At its outer end, a sheet-metal hood round a simulator's screens has an upright rectangular opening, 210 mm wide and 268 mm high. This part closes it. Sheets 1.5 mm thick meet the opening's top, bottom and rear edges and are joined to the part there; the front edge is free and in plain view. The end of a screen's case stands only 6 mm inside the plane of the opening and must never be touched. Guests steady themselves here as they get in, with a push of about 200 N. The hood is lifted off for service, so it should be light. Thirty a year.

A flat 1.5 mm aluminium sheet over this opening would bow about 6 mm under a 200 N push even with all four edges held, which is the whole gap to the screen, and far more at the free front edge, which would reach the screen even in 2 mm sheet. So the closure is a shallow raised tray that bulges outward.

Its flat face is 134 x 176 mm and stands 45 mm out. The smaller face, in 2 mm sheet, bows only about 1 mm, and it starts 45 mm further from the screen. Four sloping sides lead the push to the three edges that are held; the front one passes its share to top and bottom through its ends. They run in 46 mm at top and bottom and 38 mm at front and rear, so every fold is between 44° and 50°, easy for a press brake and without a sharp edge for hands.

The free front edge sets the sheet's thickness. With 200 N on its middle, square to the slope, a 1.5 mm sheet would give about 5 mm toward the screen, and only some 5.5 mm would be free there. So the tray is of 2 mm sheet, which brings this down to about 2 mm, of some 5.3 mm that are free, and adds 0.1 kg. The program draws this edge square, as the laser cuts it. Like the other free edges of the hood's sheets it is then dressed round, here to 0.5 mm or more on both its corners, since guests put their hands there.

All five faces come from one laser-cut blank. 5052-H32 folds at a radius of one thickness and welds to the hood's other sheets. The corners between the slopes are seams, with the edges set back 0.1 mm or more for the weld.

The part in CadQuery (millimetres):

```python
"""Left hood pad. The origin is the flat face's lower rear corner, on its outside; x runs to the front, y up and z out of the opening."""

from math import acos, atan2, cos, degrees, hypot, pi, tan
import cadquery as cq

PAD_T = 2  # this one is thicker, to keep its free front edge off the screen
SEAM = 0.1  # each sheet stands this far back from a welded seam
HOOD_D, HOOD_END, HOOD_EAVE = 210, 785, 1818
BROW = (270, 1874)
CHEEK_Z, CHEEK_PAD = 1550, (45, 38, 46)  # the pad's height, and its slopes across and up

SINK, FLARE_X, FLARE_Y = CHEEK_PAD
WIDTH = HOOD_D - 2 * FLARE_X
HEIGHT = HOOD_EAVE - CHEEK_Z - 2 * FLARE_Y
RADIUS = PAD_T  # inside the bends
ANGLE_X, ANGLE_Y = atan2(SINK, FLARE_X), atan2(SINK, FLARE_Y)


def bend_back(angle):
    """How far a flat ends short of the sharp corner of a bend."""
    return (RADIUS + PAD_T) * tan(angle / 2)


def seam_back(angle):
    """How far a flat ends short of a seam where the surface turns away by an angle."""
    return PAD_T * tan(angle / 2) + SEAM


BACK_X, BACK_Y = bend_back(ANGLE_X), bend_back(ANGLE_Y)
CORNER = seam_back(acos(cos(ANGLE_X) * cos(ANGLE_Y)))  # between two flanges
SIDE_RIM = seam_back(pi / 2 - ANGLE_X)  # against the outer wall and the screen's face
TOP_RIM = seam_back(pi / 2 - atan2(BROW[1] - HOOD_EAVE, HOOD_END - BROW[0]) - ANGLE_Y)
LOW_RIM = SEAM  # the cheek's ledge turns outward here


def flange(length, flare, end_flare, end_back, rim):
    """A flange and its bend, hung from a side that runs along x from the origin."""
    angle = atan2(SINK, flare)
    back, slope = bend_back(angle), hypot(flare, SINK)
    low = slope - rim

    def end(depth):
        return (CORNER * hypot(end_flare, slope) - end_flare * depth) / slope

    flat = (
        cq.Workplane("XY")
        .transformed(rotate=(degrees(angle), 0, 0))
        .polyline([
            (end(back), -back),
            (end(low), -low),
            (length - end(low), -low),
            (length - end(back), -back),
        ])
        .close()
        .extrude(-PAD_T)
    )
    # the bend stops one thickness short of the face's corners
    bend = (
        cq.Workplane("XZ", origin=(0, back, 0))
        .center(length / 2, -PAD_T / 2)
        .rect(length - 2 * (end_back + PAD_T), PAD_T)
        .revolve(
            degrees(angle),
            (0, -RADIUS - PAD_T / 2, 0),
            (1, -RADIUS - PAD_T / 2, 0),
        )
    )
    return flat.union(bend)


def upright(rim):
    return flange(HEIGHT, FLARE_X, FLARE_Y, BACK_Y, rim)


def level(rim):
    return flange(WIDTH, FLARE_Y, FLARE_X, BACK_X, rim)


face = (
    cq.Workplane("XY")
    .center(WIDTH / 2, HEIGHT / 2)
    .rect(WIDTH - 2 * BACK_X, HEIGHT - 2 * BACK_Y)
    .extrude(-PAD_T)
)
bottom = level(LOW_RIM)
front = upright(SIDE_RIM).rotate((0, 0, 0), (0, 0, 1), 90).translate((WIDTH, 0, 0))
top = level(TOP_RIM).rotate((0, 0, 0), (0, 0, 1), 180).translate((WIDTH, HEIGHT, 0))
rear = upright(SIDE_RIM).rotate((0, 0, 0), (0, 0, 1), -90).translate((0, HEIGHT, 0))

result = face.union(bottom).union(front).union(top).union(rear)
```
